In a dry scroll pump, the tip of a spiral wall must seal against a floor that slides past it, without any lubricant.

- The strip lies in a groove 2.4 mm wide and 3.2 deep, made of half circles from radius 10 out to 78 mm, 1.23 m long in all.
- Every 50 mm the groove narrows to 2.12 mm, to hold the strip during assembly.
- Beneath the strip lies sponge, 2 mm high when free, which should be squeezed by about a quarter.
- The opposite floor stands 0.3 mm above the wall's tip.
- It slides at 0.75 m/s, continuously, for about two years, in vacuum, air and water vapour.
- Groove and strip warm from 20 to about 70 °C.
- The user replaces it by hand.
- 3,000 a year for new pumps.

Dry sliding for two years calls for a PTFE bearing material, so I use slideway liner, cut from sheet with an even section.

Height follows from the sponge. Groove and gap together give 3.2 + 0.3 = 3.5 mm. Sponge squeezed by a quarter takes 1.5, which leaves 2 mm for the strip. It can wear and still be pushed up.

At 2.2 mm wide the strip has 0.1 mm of play on each side and rises freely. At the narrow points it is nipped by 0.08 mm, enough to stay put when the scroll is turned over, and it still presses in by hand.

PTFE outgrows aluminium by about 97e-6 × 1,210 × 50 = 6 mm over this length. The strip therefore stops 15° before the groove's outer end, which is 20 mm at that radius, so it can't buckle out of the groove when hot.

CAD program (OpenSCAD, mm):

```openscad
// Tip seal.

$fn = 360;

PITCH = 17;
OUTER_R = 78;
HALF_TURNS = 8.5;
SEAL_W = 2.2;
SEAL_H = 2;
SEAL_SHORT = 15;

first = floor(HALF_TURNS);                     // innermost half turn
first_angle = 180 * (first + 1 - HALF_TURNS);  // where the line starts on it
last_angle = 180 - SEAL_SHORT;                 // where the line ends on half turn 0

// A point on half turn k, t degrees along it, moved outward by side.
function spiral_point(k, t, side = 0) =
    let (r = OUTER_R - k * PITCH / 2 + side, a = k % 2 * 180 - t)
    [k % 2 * PITCH / 2 + r * cos(a), r * sin(a)];

// The middle of the orbiting wall, from the inside outward, moved outward by side.
function spiral_line(side = 0) =
    let (step = 360 / $fn)
    concat(
        [for (k = [first:-1:0])
            let (start = k == first ? first_angle : 0,
                 end = k == 0 ? last_angle : 180)
            for (t = [start:step:end - step / 2]) spiral_point(k, t, side)],
        [spiral_point(0, last_angle, side)]
    );

function reversed(points) = [for (i = [len(points) - 1:-1:0]) points[i]];

module spiral(width) {
    polygon(concat(spiral_line(width / 2), reversed(spiral_line(-width / 2))));
    // round ends
    translate(spiral_point(first, first_angle)) circle(d = width);
    translate(spiral_point(0, last_angle)) circle(d = width);
}

linear_extrude(height = SEAL_H) spiral(SEAL_W);
```
